- Clamps a nozzle's supply pipe to a spray arm, at a height that can be adjusted.
- Datum: the middle of the arm's top face.
- Arm: 20 mm square tube, with M5 screws from above at ±20 mm along it; their heads are 8.5 mm across.
- Pipe: 17 mm outside, square to the top face, its axis 24 mm to one side of the arm's centre line.
- Elbows on the pipe leave it free from 18 mm below the top face to 45 mm above.
- Load: the nozzle and its valve, about 0.6 kg, plus a 50 N catch at the nozzle, 200 mm below the clamp.
- The pipe must come out without unscrewing the holder.
- Sprayed daily.
- Yearly: 240.

The pipe stands beside the arm, so the holder is a foot on the arm with a clamp block that reaches out sideways. At 240 a year a die wouldn't pay. It is milled from 6061 in two set-ups.

The foot is 56 x 20 x 10 mm, with 5.5 mm holes 40 mm apart. The block is 34 mm wide and 30 mm high, which fits between the elbows. Its 17.5 mm bore lets the pipe slide, and leaves 8.25 mm of wall at the front, back and sides. The front wall is tapped M6, eight turns, for one set bolt that fixes height and direction.

The block stops 7 mm from the arm's centre line, so the screw heads clear it by nearly 3 mm. Fillets of 6.5 mm where block meets foot suit a 12 mm cutter. A caught nozzle puts 10 N m on the bore, or about 10 / 0.03 = 330 N at each end, which is little for these walls.

CAD program (build123d, mm):

```python
"""Pipe holder."""

from build123d import *

AHEAD = Vector(0, 1, 0)
UP = Vector(0, 0, 1)
CLEAR = {3: 3.4, 4: 4.5, 5: 5.5, 6: 6.6, 8: 9, 10: 11, 12: 13}  # ISO 273 clearance holes
HOLDER_PITCH = 40
HOLDER_FOOT, HOLDER_BODY, HOLDER_FRONT, HOLDER_FILLET = (56, 20, 10), (34, 30), 41, 6.5
PIPE_D = 17
PIPE_Y = -24
BASE = (Align.CENTER, Align.CENTER, Align.MIN)
CUT = Mode.SUBTRACT


def boss(d, length, way, *spots, mode=Mode.ADD):
    """Round stubs that start at the spots and run along way."""
    with Locations(*(Plane(Vector(spot), z_dir=way) for spot in spots)):
        Cylinder(d / 2, length, align=BASE, mode=mode)


def drill(d, depth, way, *spots):
    boss(d, depth, way, *spots, mode=CUT)


def outline(points, mode=Mode.ADD):
    add(Face(Wire.make_polygon([Vector(p) for p in points])), mode=mode)


def round_off(sketch, radius, spots):
    fillet([sketch.vertices().sort_by_distance(Vector(spot))[0] for spot in spots], radius)


HOLDER_BORE, HOLDER_BACK, HOLDER_SET_Z = PIPE_D + 0.5, -7, 16


def holder_plans():
    """The pipe holder from above: all of it, and the part that stands over the foot."""
    foot_x, foot_y, body_x = HOLDER_FOOT[0] / 2, HOLDER_FOOT[1] / 2, HOLDER_BODY[0] / 2
    nose = [(-body_x, -HOLDER_FRONT), (body_x, -HOLDER_FRONT)]
    with BuildSketch() as whole:
        ears = [(foot_x, -foot_y), (foot_x, foot_y), (-foot_x, foot_y), (-foot_x, -foot_y)]
        outline([*nose, (body_x, -foot_y), *ears, (-body_x, -foot_y)])
        round_off(whole, HOLDER_FILLET, [(body_x, -foot_y), (-body_x, -foot_y)])
        round_off(whole, 3, nose + ears)
    with BuildSketch() as body:
        points = [*nose, (body_x, HOLDER_BACK), (-body_x, HOLDER_BACK)]
        outline(points)
        round_off(body, 3, points)
    return whole.sketch, body.sketch


whole, body = holder_plans()
with BuildPart() as holder:
    extrude(whole, amount=HOLDER_FOOT[2])
    extrude(body, amount=HOLDER_BODY[1])
    drill(HOLDER_BORE, HOLDER_BODY[1], UP, (0, PIPE_Y, 0))
    drill(CLEAR[5], HOLDER_FOOT[2], UP, (-HOLDER_PITCH / 2, 0, 0), (HOLDER_PITCH / 2, 0, 0))
    drill(6, HOLDER_FRONT + PIPE_Y, AHEAD, (0, -HOLDER_FRONT, HOLDER_SET_Z))

result = holder.part
```
